Two of the three screw drives in a small positioning frame need a nut, and one pattern should serve both.

- Screw: M4 x 0.7, stainless, turning; travel up to 25.5 mm at 1 mm/s, in short moves.
- Thrust: about 215 N running and 300 N at a stall, in both directions.
- Seat A: a 6.00 mm bore in stainless steel, 5.3 mm deep from the outer face; a turning part lies beyond it.
- Seat B: a 5.99 mm bore in aluminium, 6.5 mm deep, under a recess 8.2 mm wide and 1.5 mm deep. Nothing may stand out of the recess.
- The nut must not turn or creep in its seat, and there is no room for screws.
- Needed: 40 a year.

A stainless screw wants a softer partner that does not seize, so the nut is turned from phosphor bronze and tapped in the same chucking.

With no room for screws it is pressed in. The 6.03 mm body is 0.03 mm tight in the steel seat and 0.04 mm in the softer aluminium. A 7.5 x 1.5 mm flange takes thrust one way and sits flush in the recess. The press fit takes it the other way; its hold should be tested at 300 N. Pressing in also closes the thread by 0.02 to 0.03 mm, and an M4 thread may have only 0.02 mm of play on its screw. The screw could then bind, so an M4 tap is run through the nut again once it is in its seat. This is done before the screw and its drive are fitted, while both seats are open right through and the tap can pass.

The body is 4.5 mm long and ends 0.8 mm inside seat A, clear of the turning part beyond it. With the flange there are 5.7 mm of full thread, or 8 turns. Each turn bears on about 4.2 mm², so a stall gives 300/(8 x 4.2) = 9 MPa, which suits slow, short moves. A small chamfer leads the body into its bore.

CAD program (FreeCAD, mm):

```python
"""Drive nut."""

import FreeCAD as App
import Part
from FreeCAD import Vector

LEAD_IN = 0.3  # chamfers of the flange and the bore's mouth, and length of the body's
TIGHT = 0.03  # press fits
SCREW_D = 4  # tapped M4, and again once the nut is pressed in, which closes the thread
BUSH_D = 6
FLANGE_D = 7.5
FLANGE_L = 1.5
NUT_L = 4.5


def section(points):
    """Half the section of a round piece, from (diameter, z) corners."""
    corners = [Vector(d / 2, 0, z) for d, z in points]
    return Part.Face(Part.makePolygon(corners + corners[:1]))


def flanged(d, length, head_d, head_l, bore):
    """Section of a headed bush: the head lies below z = 0."""
    c = LEAD_IN
    return [(bore + 2 * c, -head_l), (head_d - 2 * c, -head_l), (head_d, c - head_l), (head_d, 0), (d, 0), (d, length - c), (d - c, length), (bore, length), (bore, c - head_l)]


profile = section(flanged(BUSH_D + TIGHT, NUT_L, FLANGE_D, FLANGE_L, SCREW_D))
result = profile.revolve(Vector(0, 0, 0), Vector(0, 0, 1), 360)

Part.show(result)
```
